Two identical rings, face to face, hold the rim of a small robot arm's turning disc and keep the arm from tipping. Design the ring.

Requirements, from the turning axis, in mm:

- Disc: 80 across, 1.5 thick, in bare aluminium at the rim. It needs 0.2 of end play.
- On each side of the disc lies a plastic washer, 83.7 across and 0.5 thick. Round the disc lies a plastic guide ring, 83.7 across and 1.5 thick. The rings must centre these.
- Spacers hold the two rings 0.5 apart.
- Four M3 posts stand at (±43.3, ±25).
- Two upright plates on the disc pass through the middle. Their corners reach 36.1 from the axis, and up to 36.3 while the ring is threaded over them.
- Tipping moment: 0.64 N m.
- Outside: within a 120 circle.
- 1000 a year, for indoor use.

The stack inside is 0.5 + 1.5 + 0.5 = 2.5 mm, and 0.2 of play makes 2.7. The spacers give 0.5 of that, so each ring needs a recess 1.1 deep. At 84 across, it centres washers and guide ring with 0.15 to spare all round.

The bore is 74. It passes the upright plates' corners, and still covers 3 mm of the disc's rim. The tipping moment puts about 0.64 / 0.077 = 8 N on that rim.

I laser-cut the outline from 3 mm 5052, which leaves 1.9 mm under the recess, and mill only the recess. The ring is powder coated with the whole recessed side masked, the recess as well as the face round it that the spacers lie on. A coat of 0.07 in both recesses would take 0.14 of the 0.2 of play, and one under the spacers on both rings would add 0.14 to it.

The outside is 109 across with two flats 88 apart. The post holes are 3.4, with 2.8 mm of metal outside them.

The part in build123d (millimetres):

```python
"""Turntable ring. Two of these, recess to recess, shut in the turret's rim, its slide washers and the guide ring."""

import math
from build123d import *

M3_CLEAR = 3.4
POST_CIRCLE = 100
POST_ANGLE = 30
RING_D = 109
RING_FLATS = 88
RING_BLEND = 35
RING_BORE = 74
RING_T = 3
RECESS_D = 84
RECESS_DEPTH = 1.1
POSTS = [(i * POST_CIRCLE / 2 * math.cos(math.radians(POST_ANGLE)), j * POST_CIRCLE / 2 * math.sin(math.radians(POST_ANGLE)))
         for j in (-1, 1) for i in (-1, 1)]
TOP = (Align.CENTER, Align.CENTER, Align.MAX)


def corners(sketch, test):
    return [v for v in sketch.vertices() if test(v.X, v.Y)]


def ring_sketch():
    with BuildSketch() as ring:
        Circle(RING_D / 2)
        Rectangle(2 * RING_D, RING_FLATS, mode=Mode.INTERSECT)
        fillet(corners(ring, lambda x, y: abs(y) > 1), RING_BLEND)
        Circle(RING_BORE / 2, mode=Mode.SUBTRACT)
        with Locations(*POSTS):
            Circle(M3_CLEAR / 2, mode=Mode.SUBTRACT)
    return ring.sketch


with BuildPart() as ring:
    extrude(ring_sketch(), RING_T)
    with Locations((0, 0, RING_T)):
        Cylinder(RECESS_D / 2, RECESS_DEPTH, align=TOP, mode=Mode.SUBTRACT)

result = ring.part
```
